- Upright of a lathe stand, with a height-adjustable platform on top.
- Datum: its lower end, Z up. It stands on a 50 mm wide plate.
- Platform: two flat straps, 51 mm apart inside, straddle the front and back faces under a top plate. Each has twelve 10.5 mm holes at 25.4 mm pitch, the first 23 mm below the top plate.
- The top plate's underside must stand at Z = 527 to 781 mm, in 25.4 mm steps, held by two M10 bolts through straps and column each time.
- Beam: its 50 mm wide flange bears on one side face, with M10 bolts through at Z = 217 and 267 mm.
- Load: 500 N down, with either a 100 N shove front to back at Z = 1,039 mm or, when the stand rocks on two diagonal feet, 165 N·m front to back at the lower end.
- 10,000 a year.

A 50 mm square S235 tube fits between the straps with 0.5 mm a side, some of which the powder coat takes. The shove gives 104 N·m at the foot, so the rocking is the worse case: 165 N·m on the 8,000 mm³ or so of a 3 mm wall, or 21 MPa.

The tube is 526 mm long, which leaves 1 mm under the top plate at the lowest setting, so the bolts always go in.

Three platform holes, at 504, 478.6 and 453.2 mm, cover all the steps. The bolts use the first and third, 50.8 mm apart, for ten settings. At the highest, only the straps' last two holes still reach the column, so the bolts use the first and second.

The beam's holes run the other way, well below. All are 10.5 mm, drilled through both walls in one pass. The ends are plain saw cuts.

The model, in FreeCAD:

```python
"""Column."""

import FreeCAD as App
import Part
from FreeCAD import Vector

STEP = 25.4
TUBE = 50
TUBE_R = 4
WALL = 3
PLATE_T = 8
BOLT_HOLE = 10.5  # ISO 273 fine clearance for M10, which leaves 0.3 after coating
BASE_CLEAR = 41  # floor to the underside of the stand's base, a tube of the same size lying under the column's plate
COLUMN_L = 526
COLUMN_HOLES = 3
TOP_HOLE = 22  # below the column's end
BEAM_Z = 422
BEAM_BOLT_DROPS = (56, 106)
BASE_TOP = BASE_CLEAR + TUBE
COLUMN_Z = BASE_TOP + PLATE_T
COLUMN_HOLE_ZS = [COLUMN_L - TOP_HOLE - n * STEP for n in range(COLUMN_HOLES)]
BEAM_HOLE_ZS = [BEAM_Z - COLUMN_Z - drop for drop in BEAM_BOLT_DROPS]


def rounded_bar(size, radius, length):
    bar = Part.makeBox(size, size, length, Vector(-size / 2, -size / 2, 0))
    upright = [e for e in bar.Edges if e.BoundBox.ZLength > length / 2]
    return bar.makeFillet(radius, upright)


def cross_holes(axis, zs):
    return [
        Part.makeCylinder(BOLT_HOLE / 2, 2 * TUBE, Vector(0, 0, z) - axis * TUBE, axis)
        for z in zs
    ]


column = rounded_bar(TUBE, TUBE_R, COLUMN_L)
column = column.cut(rounded_bar(TUBE - 2 * WALL, TUBE_R - WALL, COLUMN_L))
column = column.cut(cross_holes(Vector(0, 1, 0), COLUMN_HOLE_ZS))
column = column.cut(cross_holes(Vector(1, 0, 0), BEAM_HOLE_ZS))

result = column
Part.show(result)
```
